- If the controller fails, this part stops a robot's upper arm at both ends of its shoulder travel.
- It is carried by the arm's left cheek, which lies 44 to 54 mm from the mid-plane. A 12 mm reamed hole goes through the cheek, parallel to the shoulder axis and 35 mm from it. An M5 thread lies 18 mm to each side of the hole, square to the line from the axis.
- Inside, the fixed hub's face is at 41 mm. It has a curved groove 12.6 mm wide at 35 mm radius, with its floor at 29 mm. Rubber fills the first 8 mm of depth at each end; below that the ends are bare metal.
- The drive can push with 92 N m.
- Outside the cheek, a bearing carrier ends in a flat 27.8 mm from the axis. The room reaches out to 55 mm radius and 27 mm height.
- One per robot, 800 a year.

At 35 mm radius, 92 N m is a push of 2,630 N. Once the rubber is squeezed, the pin lands on metal about 12.7 mm inside the cheek, which is 17.7 mm from the middle of the reamed hole. That bends it with 47 N m where it meets the bar, or about 280 MPa in a 12 mm pin. That is the steady push. One that lands suddenly counts double, about 560 MPa, and an arm at speed adds to it. C45 yields at little over 300 MPa, so a pin of C45 can bend. The part is therefore milled from 42CrMo4, bought quenched and tempered as flat bar no thicker than 20 mm, which yields above 700 MPa. That is a quarter more than the sudden push needs, and it is all that is left for the arm's speed. How hard a moving arm strikes is still to be worked out.

Pin and bar are milled from one block, so there is no joint to work loose under the blows. The pin is 11.96 mm in diameter, a close fit in the reamed hole, so the cheek takes the side load. The push also tips the piece, with 47 N m about the middle of the hole, or 93 N m when it lands suddenly. One end of the bar and the screw beyond the pin hold that over 43 mm, with about 2,200 N, which an M5 screw bears. The pin is 24.5 mm long, which reaches past the rubber and stops 0.5 mm short of the groove's floor. A small chamfer leads it in.

The bar is 14 × 50 × 7 mm. Its half-width of 7 mm leaves 0.2 mm to the bearing carrier's flat, so the bar also keeps the carrier from turning. Two M5 screws stand 36 mm apart, one either side of the pin.

The model, in OpenSCAD:

```openscad
/*
Shoulder dog.

The origin lies on the pin's axis at the cheek's outer face, 54 mm from the mid-plane.
Z points inward along the pin, and Y runs along the bar.
Steel: 42CrMo4, quenched and tempered before it is milled.
*/

$fn = 96;
eps = 0.01;

PLAY = 0.04;
CLEAR = 5.5;            // hole for an M5 screw
HUB_Y = 41;
ARM_Y = 54;

pin = 12;
plate = [14, 50, 7];    // width, length, thickness
pitch = 36;
slot_depth = 12;
pin_chamfer = 0.3;

high = ARM_Y - HUB_Y + slot_depth - 0.5;


// A bar that is screwed to the fork's cheek
module bar() {
    difference() {
        translate([-plate[0] / 2, -plate[1] / 2, -plate[2]])
            cube(plate);

        // screw holes
        for (y = [-pitch / 2, pitch / 2])
            translate([0, y, -plate[2] - eps])
                cylinder(d = CLEAR, h = plate[2] + 2 * eps);
    }
}

// A pin that goes through a reamed hole into the hub's slot
module dog_pin() {
    r = (pin - PLAY) / 2;
    rotate_extrude()
        polygon([
            [0, -1],            // rooted in the bar
            [r, -1],
            [r, high - pin_chamfer],
            [r - pin_chamfer, high],
            [0, high]
        ]);
}

union() {
    bar();
    dog_pin();
}
```
